A small mapping drone measures its airspeed through a mast on its back. This part leads the ram pressure from the air ahead of the mast to a hose inside the hull.

Heights are from the mast's foot, on the mast's vertical axis.

1. The opening faces forward at a height of 43 mm. The mast's front edge there is 6.7 mm ahead of the axis, and the opening must stand clear of it.
2. The mast is 5.7 mm thick at that height, and is moulded round this part in ASA at about 240 °C.
3. Below the foot, a 5 mm hole leads through 5 mm of foam into an open bay. A soft hose of 3 mm outside diameter is pushed on there, over about 4 mm.
4. Pressure is up to 400 Pa, at 25 m/s.
5. It works outdoors, in dust and dew.
6. 2,000 a year.

The part needs one clear air path with a right-angle turn, and must keep its shape in hot ASA. A plastic tube could soften there, so I use stainless steel 304 capillary, which also stands dew. It is cut to length and bent once.

The outside diameter is 2 mm with a 0.25 mm wall. That leaves a 1.5 mm bore for the air and 1.85 mm of mast on each side of the tube. The bend has a 4 mm centre-line radius, twice the diameter.

Ahead of the bend, 4 mm of straight tube brings the opening 8 mm ahead of the axis, 1.3 mm clear of the mast's front edge. The lower end reaches 11 mm below the foot. The foam takes 5 mm of that, so 6 mm stands in the bay and the hose has its 4 mm of grip. The bend also locks the tube in the mast, so it can't turn or pull out.

The model, in CadQuery:

```python
"""Pitot tube, in the aircraft's frame: x runs forward and z up.

The mast's foot is at z = 8, and its vertical axis at x = 384, y = 0.
"""

import math

import cadquery as cq

MAST_X = 384
PITOT_Z = 51
PITOT_D = 2
PITOT_R = 4
PITOT_REACH = 8
PITOT_FOOT = -3
PITOT_WALL = 0.25

bore = PITOT_D - 2 * PITOT_WALL

bend = PITOT_R * (1 - math.sqrt(0.5))
path = (
    cq.Workplane("XZ")
    .moveTo(MAST_X, PITOT_FOOT)
    .lineTo(MAST_X, PITOT_Z - PITOT_R)
    .threePointArc((MAST_X + bend, PITOT_Z - bend), (MAST_X + PITOT_R, PITOT_Z))
    .lineTo(MAST_X + PITOT_REACH, PITOT_Z)
)

result = (
    cq.Workplane("XY", origin=(MAST_X, 0, PITOT_FOOT))
    .circle(PITOT_D / 2)
    .circle(bore / 2)
    .sweep(path)
)
```
